Dust enters a robot vacuum cleaner through this part under its belly. Coordinates start on the floor under the robot's centre, x right, y forward, z up. The belly is flat at z 9 and 2 mm thick, with an opening of 78.4 x 11.4 mm at (0, 25); inside, a gasket with a hole of 75.2 x 8.2 mm lies on it. Two sockets 5.7 mm wide at (±83, 21) end at z 18 under a 1.6 mm wall with a 2.9 mm hole. The part also holds a rubber wiper at y 15: 96 mm long, with a foot 4 x 1 mm and a blade 1.2 mm thick.

Air flows at 4 litres a second. A square 5 mm strip must pass beneath, and on a higher, bevelled threshold the part may carry the robot's full 15 N, dust included. Room is x ±97, y 1 to 42. Yearly need: 100,000.

The mouth is 75 x 8 mm, matching the gasket's hole, so the air meets no step; 4 litres a second through 600 mm² is about 7 m/s. It ends at z 5.5, as low as the 5 mm strip allows.

The part is one ABS moulding: a 2 mm plate, 180 mm wide, with a collar through the belly. The collar ends flush with the inner floor, so the gasket covers the joint round it.

Four ramps in front of the mouth rise at about 15 degrees from the lip to the belly. They lift the robot onto a threshold instead of letting the lip strike it. The plate's edge is bevelled for the same reason.

Two bosses reach up into the sockets and take 2.6 mm screws from inside the robot, so no screw head shows below or collects hair. The wiper's foot drops into a 1 mm deep seat in the plate's upper face. The belly then closes the seat, and the wiper needs no fastener.

The part in build123d (millimetres):

```python
"""Nozzle."""

import math
from build123d import *

WALL = 2
DRAFT = 1
SLIGHT = 0.6
SLIGHT_LEAN = math.tan(math.radians(SLIGHT))
SIDES = (-1, 1)  # left, right
UNIT_PILOT = 2.1
UNIT_BOSS = 5.4
BELLY = 9
FLOOR = 11
MOUTH, MOUTH_Y, MOUTH_Z = (75, 8), 25, 5.5  # 4 litres a second rise through it at 7 m/s
NOZZLE_SCREWS, NOZZLE_BOSS_Z = [(s * 83, 21) for s in SIDES], 18
SCRAPER_L, SCRAPER_Y = 96, 15


def rect(width, depth, radius=0, at=(0, 0)):
    with BuildSketch() as sketch:
        with Locations(at):
            RectangleRounded(width, depth, radius) if radius else Rectangle(width, depth)
    return sketch.face()


def span(x0, x1, y0, y1, radius=0):
    return rect(abs(x1 - x0), abs(y1 - y0), radius, ((x0 + x1) / 2, (y0 + y1) / 2))


def disc(diameter, at=(0, 0)):
    with BuildSketch() as sketch:
        with Locations(at):
            Circle(diameter / 2)
    return sketch.face()


def polygon(points, radius=0):
    """A third number in a point is the radius of that corner."""
    with BuildSketch() as sketch:
        Polygon(*[point[:2] for point in points], align=None)
        for x, y, corner in [point for point in points if len(point) == 3]:
            fillet(sketch.vertices().sort_by_distance((x, y, 0))[0], corner)
        if radius:
            fillet(sketch.vertices(), radius)
    return sketch.face()


def prism(outline, z0, z1, draft=DRAFT, on=Plane.XY):
    """The outline drawn from z0 to z1; it narrows by the draft on its way."""
    outline = outline if outline.normal_at().Z > 0 else -outline
    with BuildPart() as body:
        extrude(outline, abs(z1 - z0), taper=draft)
    solid = body.solid() if z1 > z0 else body.solid().mirror(Plane.XY)
    return on.location * Pos(0, 0, z0) * solid


def plate(outline, z0, z1, on=Plane.XY):
    return prism(outline, z0, z1, 0, on)


def post(at, diameter, root, tip):
    """A round boss or core pin, with its diameter at the tip; a tall one has the slight draft."""
    draft = DRAFT if abs(tip - root) < 14 else SLIGHT
    return prism(disc(diameter + 2 * abs(tip - root) * math.tan(math.radians(draft)), at), root, tip, draft)


def turned(profile, at=(0, 0)):
    """A profile of (radius, height) turned about the upright through a point."""
    with BuildPart() as body:
        revolve(Plane.XZ * polygon(profile), Axis.Z)
    return Pos(*at) * body.solid()


def pilot(at, diameter, mouth, end, lean=0):
    """A cored hole with a lead-in at its mouth; a deep one narrows."""
    r, way = diameter / 2, math.copysign(0.3, end - mouth)
    return turned([(0, mouth), (r + 0.3, mouth), (r, mouth + way), (r - abs(end - mouth) * lean, end), (0, end)], at)


def mouth(more=0):
    return rect(MOUTH[0] + 2 * more, MOUTH[1] + 2 * more, 3 + more, (0, MOUTH_Y))


x, y = NOZZLE_SCREWS[1]
with BuildPart() as nozzle:
    half = [(SCRAPER_L / 2 + 6, SCRAPER_Y - 7), (x + 7, y - 7), (x + 7, y + 7), (MOUTH[0] / 2 + 7, MOUTH_Y + 14)]
    outline = polygon(half + [(-u, v) for u, v in half[::-1]], 4)
    add([plate(outline, BELLY, BELLY - 0.5), prism(outline, BELLY - 0.5, BELLY - WALL, 60)])  # bevelled, so that no edge catches a sill
    add([prism(mouth(1.5), BELLY, FLOOR), prism(mouth(1.6), BELLY - WALL, MOUTH_Z)])
    lip = MOUTH_Y + MOUTH[1] / 2
    ramp = plate(polygon([(lip + 1, BELLY), (lip + 1, MOUTH_Z), (lip + 1.8, MOUTH_Z), (lip + 12.4, BELLY - 0.6), (lip + 12.5, BELLY)]), -MOUTH[0], MOUTH[0], Plane.YZ)
    add([ramp & prism(span(x - 0.8, x + 0.8, lip, lip + 14), BELLY, MOUTH_Z) for x in (-35, -12, 12, 35)])  # ramps over thresholds
    add([post(at, UNIT_BOSS, BELLY, NOZZLE_BOSS_Z) for at in NOZZLE_SCREWS])  # screwed from inside the robot
    add(prism(mouth(0.1), MOUTH_Z, FLOOR), mode=Mode.SUBTRACT)
    add(plate(rect(SCRAPER_L + 0.4, 4.4, at=(0, SCRAPER_Y)), BELLY, BELLY - 1), mode=Mode.SUBTRACT)
    add(plate(rect(SCRAPER_L + 0.4, 1.4, at=(0, SCRAPER_Y)), BELLY, BELLY - WALL), mode=Mode.SUBTRACT)
    add([pilot(at, UNIT_PILOT + 0.05, NOZZLE_BOSS_Z, BELLY, SLIGHT_LEAN) for at in NOZZLE_SCREWS], mode=Mode.SUBTRACT)

result = nozzle.part
```
